Two rails, side by side, carry the pull of an overhead safety line down to the pelvis of a walking exoskeleton. Measured from the middle screw on the pelvic bar's rear face, each rail takes M5 screws there at heights 0 and ±22 mm; the bar ends at ±30. The electronics pack's front face lies 18 mm behind, from height 164 up, with M5 screws at heights 190 and 282; a circuit board hung under the pack comes to 30 mm behind at height 73. The back plate's rear face lies 10 mm ahead; above height 283 it curves forward by 40 degrees on a radius of 118, and an M5 screw holds it 47 ahead and 371 up. A 16 mm lifting bar ends against the rail, with an M6 screw, 51 ahead and 397 up. In a fall each rail is pulled there with 1,850 N, upward and 9 degrees to the rear. Four rails a year, and weight matters.

The pull acts ahead of the foot and leans back, so it bends the rail more and more toward the pelvis. All of that bending lies in one plane. A flat profile on edge suits it: laser-cut from 10 mm 7075, its edges broken on the mill, then drilled and tapped.

At the top the front edge follows the back plate. The rail is 28 mm deep at the top and grows to 42 at the upper foot screw. At the lower pack screw the bending is 1,827 × 0.053 + 289 × 0.207 = 157 N m. The M5 thread enters from the rear edge there, which the load compresses, and leaves a modulus of about 770 mm³. That gives some 195 MPa after the direct pull is taken off, against a yield near 500.

M5 threads are 14 mm deep, with 2.5 mm of wall on each side. Round holes of 12 to 18 mm along the middle save weight where bending stress is low.

CAD program (CadQuery, mm):

```python
"""Spine rail. Lies flat: its x and y are the trunk's x (to the rear) and z (up), from midway between the hips, so that the pelvic bar's middle screw is at x = 132, y = 120.3. Its front edge runs out to the pelvic bar without a notch."""

import math
import cadquery as cq

HIP_TILT = 52  # the hip actuator's neck points up and back, from the trunk's axis
PITCH = {3: 0.5, 4: 0.7, 5: 0.8, 6: 1, 8: 1.25}
CLEAR = {3: 3.4, 4: 4.5, 5: 5.5, 6: 6.6}
SOCKET_BASE = 22
BACK_X = 119
BACK_Z = 70
BACK_T = 3
BACK_PATH = (120, (100, -12), 20, (100, 24), 20, (100, -12), 90, (115, -40), 45)  # flats and (inside radius, angle)
PELVIS_T = 10
PELVIS_H = 60
RAIL_T = 10
RAIL_DEEP = 28
RAIL_EYE = 38
RAIL_FOOT_DEEP, RAIL_WAIST, RAIL_TAPER_Z = (22, 44), (37, 190), 280  # it deepens toward the pelvis, where the overhead line bends it with 245 N m: at its end and at its top screw; depth and height; from where
RAIL_FOOT_Z, RAIL_PACK_Z, RAIL_TOP_AT = (-22, 0, 22), (310, 402), 15  # screws
RAIL_HOLES, RAIL_HOLES_ANGLE, RAIL_HOLE_D = ((157, 132, 12), (149, 168, 18), (142, 193, 18), (140, 218, 18), (138, 242, 16), (137, 265, 15), (136, 288, 14), (136, 333, 14), (136, 356, 14), (136, 379, 14)), (12, 23, 34), 14  # x, z and diameter; in the bend
PACK_X = 150
BACK_REAR = BACK_X + BACK_T
PELVIS_X = BACK_REAR + PELVIS_T + SOCKET_BASE
PELVIS_Z = PELVIS_X / math.tan(math.radians(HIP_TILT))


def drilled_depth(thread, depth):
    return depth + 3 * PITCH[thread]


def blind_thread(body, thread, depth, mouth, way):
    """A tapped hole at its major diameter, and the tap drill's room beyond it."""
    plane = cq.Plane(origin=mouth, xDir=(0, 0, 1), normal=way)
    thread_room = cq.Workplane(plane).circle(thread / 2).extrude(depth)
    drill_room = cq.Workplane(plane).circle((thread - PITCH[thread]) / 2).extrude(drilled_depth(thread, depth))
    return body.cut(thread_room).cut(drill_room)


def along(path, thick, move, part=0.0):
    """Where the underside of a bent strip is, so far into a move (mm on a flat, degrees in a bend). It starts along +x, and a positive angle bends it up."""
    place = cq.Location((0, 0, 0))
    for k, step in enumerate(path[:move + 1]):
        if isinstance(step, tuple):
            radius, angle = (step[0] + thick if step[1] > 0 else -step[0]), (step[1] if k < move else math.copysign(part, step[1]))
            place = place * cq.Location((0, 0, radius)) * cq.Location((0, 0, 0), (0, 1, 0), -angle) * cq.Location((0, 0, -radius))
        else:
            place = place * cq.Location((step if k < move else part, 0, 0))
    return place


BACK = cq.Location(cq.Plane((BACK_X, 0, BACK_Z), (0, 0, 1), (1, 0, 0)))  # the back plate in the trunk
TOP_FLAT = 8  # move of BACK_PATH
TOP_BEND = TOP_FLAT - 1


def on_rail(move, part, deep):
    """The rail's x and y beside a place on the back plate, so deep behind the plate."""
    x, _, z = (BACK * along(BACK_PATH, BACK_T, move, part) * cq.Location((0, 0, BACK_T + deep))).toTuple()[0]
    return x, z


RAIL_FOOT = (PELVIS_Z - PELVIS_H / 2, PELVIS_Z + PELVIS_H / 2 + 1)
LIFT_AT = on_rail(TOP_FLAT, RAIL_EYE, RAIL_DEEP / 2)
RAIL_THREADS = [(BACK_REAR + PELVIS_T, PELVIS_Z + z, 1) for z in RAIL_FOOT_Z] + [(PACK_X, z, -1) for z in RAIL_PACK_Z]  # mouth x, z, way along x
RAIL_THREAD_DEPTH = 14
RAIL_BEND_HOLES = [on_rail(TOP_BEND, angle, RAIL_DEEP / 2) for angle in RAIL_HOLES_ANGLE]

(low, high), seat, (deep, waist_z) = RAIL_FOOT, BACK_REAR + PELVIS_T, RAIL_WAIST
bend = abs(BACK_PATH[TOP_BEND][1])

# the bent upper part, with its round eye
upper = (
    cq.Workplane("XY")
    .moveTo(BACK_REAR, RAIL_TAPER_Z)
    .lineTo(*on_rail(TOP_BEND, 0, 0))
    .threePointArc(on_rail(TOP_BEND, bend / 2, 0), on_rail(TOP_BEND, bend, 0))
    .lineTo(*on_rail(TOP_FLAT, RAIL_EYE, 0))
    .threePointArc(on_rail(TOP_FLAT, RAIL_EYE + RAIL_DEEP / 2, RAIL_DEEP / 2), on_rail(TOP_FLAT, RAIL_EYE, RAIL_DEEP))
    .lineTo(*on_rail(TOP_FLAT, 0, RAIL_DEEP))
    .threePointArc(on_rail(TOP_BEND, bend / 2, RAIL_DEEP), on_rail(TOP_BEND, 0, RAIL_DEEP))
    .lineTo(BACK_REAR + RAIL_DEEP, RAIL_TAPER_Z)
    .close()
    .extrude(RAIL_T)
)

# the deeper foot: corners (x, y) or (x, y, radius)
corners = [(seat, low), (seat + RAIL_FOOT_DEEP[0], low, 8), (seat + RAIL_FOOT_DEEP[1], PELVIS_Z + RAIL_FOOT_Z[-1], 30), (BACK_REAR + deep, waist_z, 80), (PACK_X, RAIL_TAPER_Z),
           (BACK_REAR, RAIL_TAPER_Z), (BACK_REAR, waist_z + 10, 60), (seat, high + 8, 60)]
foot = cq.Workplane("XY").polyline([c[:2] for c in corners]).close().extrude(RAIL_T)
for corner in corners:
    if len(corner) == 3:
        x, y, r = corner
        foot = foot.edges(cq.selectors.NearestToPointSelector((x, y, RAIL_T / 2))).fillet(r)

rail = upper.union(foot)
rail = rail.cut(cq.Workplane("XY").pushPoints([LIFT_AT]).circle(CLEAR[6] / 2).extrude(RAIL_T))
rail = rail.cut(cq.Workplane("XY").pushPoints(RAIL_BEND_HOLES).circle(RAIL_HOLE_D / 2).extrude(RAIL_T))
for x, z, d in RAIL_HOLES:
    rail = rail.cut(cq.Workplane("XY").moveTo(x, z).circle(d / 2).extrude(RAIL_T))

# the top screw comes through the back plate, square to the rail's edge
lean = math.radians(bend)
rail = blind_thread(rail, 5, RAIL_THREAD_DEPTH, (*on_rail(TOP_FLAT, RAIL_TOP_AT, 0), RAIL_T / 2), (math.cos(lean), math.sin(lean), 0))
for x, z, way in RAIL_THREADS:
    rail = blind_thread(rail, 5, RAIL_THREAD_DEPTH, (x, z, RAIL_T / 2), (way, 0, 0))

result = rail
```
